- Gives a floor robot's drive wheel its grip on tiles, wood and carpet, often wet and with hair about.
- Datum: wheel axis, 36 mm above the floor.
- Sits on an ABS hub 22 mm wide, 62 mm across at the outboard end and 61.1 mm at the inboard end.
- Outboard, a gear case runs 1.1 mm from the hub's end; inboard, a wall stands 2 mm away at its foot and leans in to 1.5 mm at the top of the wheel. The hood above has an inner radius of 39 mm.
- Load: up to 41 N on one wheel. Drive torque is 0.14 N m, with peaks of 0.5 N m.
- Must run smoothly at 80 rpm on hard floors.
- Quantity: 100,000 a year.

The peak torque pushes with 0.5 / 0.036 = 14 N at the floor, so the tread needs a soft material and edges that bite into pile. TPE is moulded straight over the hub, which does away with a separate fitting step and holds the tyre against that torque.

The axle's height sets 72 mm over the lugs, 3 mm clear of the hood. The lugs are 2 mm high on a 68 mm body, which leaves at least 2.8 mm of TPE over the hub.

There are two rows of 20 lugs, each lug 8.2 mm long on a pitch of 11.3 mm. The rows are staggered by half a pitch, so every 3.1 mm gap in one row lies beside a lug in the other, and the wheel doesn't drop into its gaps on a hard floor. The rows meet at mid-width, where the mould parts, and each drafts away toward its own end.

The model, in CadQuery:

```python
"""Tyre. The wheel axis is the z axis, which points outboard; z = 0 lies 3.1 mm beyond the hub's outboard end."""

import math
import cadquery as cq

DRAFT, ROUND_DRAFT = 0.6, 1.2
TYRE_D = 72
TYRE_X = 116
TYRE_W = 22
LUGS = 20
LUG_H = 2
RIM_D = 62
ARM_X = 130.1
ARM_TILT = 6

TYRE_MID = TYRE_X - ARM_X  # z of the tyre's mid-width
RIM_W = (TYRE_MID - TYRE_W / 2, TYRE_MID + TYRE_W / 2)


def disc(d, z0, z1, taper=DRAFT):
    """A round disc from z0 to z1; it narrows on the way by the draft."""
    r1 = d / 2 - abs(z1 - z0) * math.tan(math.radians(taper))
    return (
        cq.Workplane("XZ")
        .polyline([(0, z0), (-d / 2, z0), (-r1, z1), (0, z1)])
        .close()
        .revolve(360, (0, 0), (0, 1))
    )


w0, w1 = RIM_W

# One lug, drafted from the mid-width to the outboard end
lug_y = 4.1
lug_y1 = lug_y - TYRE_W / 2 * math.tan(math.radians(DRAFT))
lug = (
    cq.Workplane("YZ", origin=(TYRE_D / 2 - LUG_H - 1, 0, 0))
    .polyline([(-lug_y, TYRE_MID), (lug_y, TYRE_MID), (lug_y1, w1), (-lug_y1, w1)])
    .close()
    .extrude(TYRE_D / 2)
    .intersect(disc(TYRE_D, TYRE_MID, w1))
)

# The outboard half
half = disc(TYRE_D - 2 * LUG_H, TYRE_MID, w1)
for i in range(LUGS):
    half = half.union(lug.rotate((0, 0, 0), (0, 0, 1), i * 360 / LUGS))

# The lugs of the two halves are staggered by half a pitch
inboard = half.mirror("XY", (0, 0, TYRE_MID)).rotate((0, 0, 0), (0, 0, 1), ARM_TILT)
outboard = half.rotate((0, 0, 0), (0, 0, 1), 180 / LUGS + ARM_TILT)

result = inboard.union(outboard).cut(disc(RIM_D, w1, w0, ROUND_DRAFT))
```
